A spraying drone's body has two flat 2 mm metal plates, one above the other. This part holds them apart and ties them together beside each rotor arm.

- The plates' inner faces are 64 mm apart.
- An M5 × 10 button-head screw comes through a 5.5 mm hole in each plate, on the part's axis.
- Plastic columns, 13.4 mm across at the plates, slide over it from the ends. They need 0.2 mm of slip on the diameter and at least 2 mm of wall.
- The screws must stay tight for years without squeezing the plastic.
- Worst pull along the axis: 1.3 kN, repeated in flight.
- Spray mist, washing, 0 to 40 °C.
- 2,400 a year.

The screws must clamp metal only, so the pillar is exactly as long as the gap, 64 mm, and the plates seat on its ends. The plastic columns set the diameter: 13.4 less two 2 mm walls and the slip leaves 9.2, so I take 9 mm bar.

Aluminium 6061-T6 is enough. Round an M5 thread the section is π/4 × (81 − 25) = 44 mm², and 1.3 kN puts 30 MPa in it.

Each screw enters 8 mm past its plate, and the thread is 10 mm deep. The 4.2 mm tapping drill goes to the middle from each end, which leaves one open bore and takes out weight. It is a plain lathe job: saw, face, drill and tap. A 0.3 mm chamfer at each end leads the columns on.

The model, in CadQuery:

```python
"""Frame pillar."""

import cadquery as cq

SOCKET_H = 32
FRAME_PILLAR_D, FRAME_PILLAR_BORE, FRAME_PILLAR_TAP = 9, 4.2, 10  # metal from plate to plate: the frame bolts clamp no nylon

FRAME_PILLAR_PROFILE = [(FRAME_PILLAR_D / 2 - 0.3, 0), (FRAME_PILLAR_D / 2, 0.3), (FRAME_PILLAR_D / 2, 2 * SOCKET_H - 0.3), (FRAME_PILLAR_D / 2 - 0.3, 2 * SOCKET_H)]


def turned(profile, bore=0):
    """A piece for the lathe: its outside from end to end, round a plain bore."""
    points = [(bore / 2, profile[0][1]), *profile, (bore / 2, profile[-1][1])]
    return cq.Workplane("XZ").polyline(points).close().revolve(360, (0, 0), (0, 1))


pillar = turned(FRAME_PILLAR_PROFILE, FRAME_PILLAR_BORE)
for z in (0, 2 * SOCKET_H - FRAME_PILLAR_TAP):
    pillar = pillar.cut(cq.Workplane("XY", origin=(0, 0, z)).circle(5 / 2).extrude(FRAME_PILLAR_TAP))  # M5

result = pillar
```
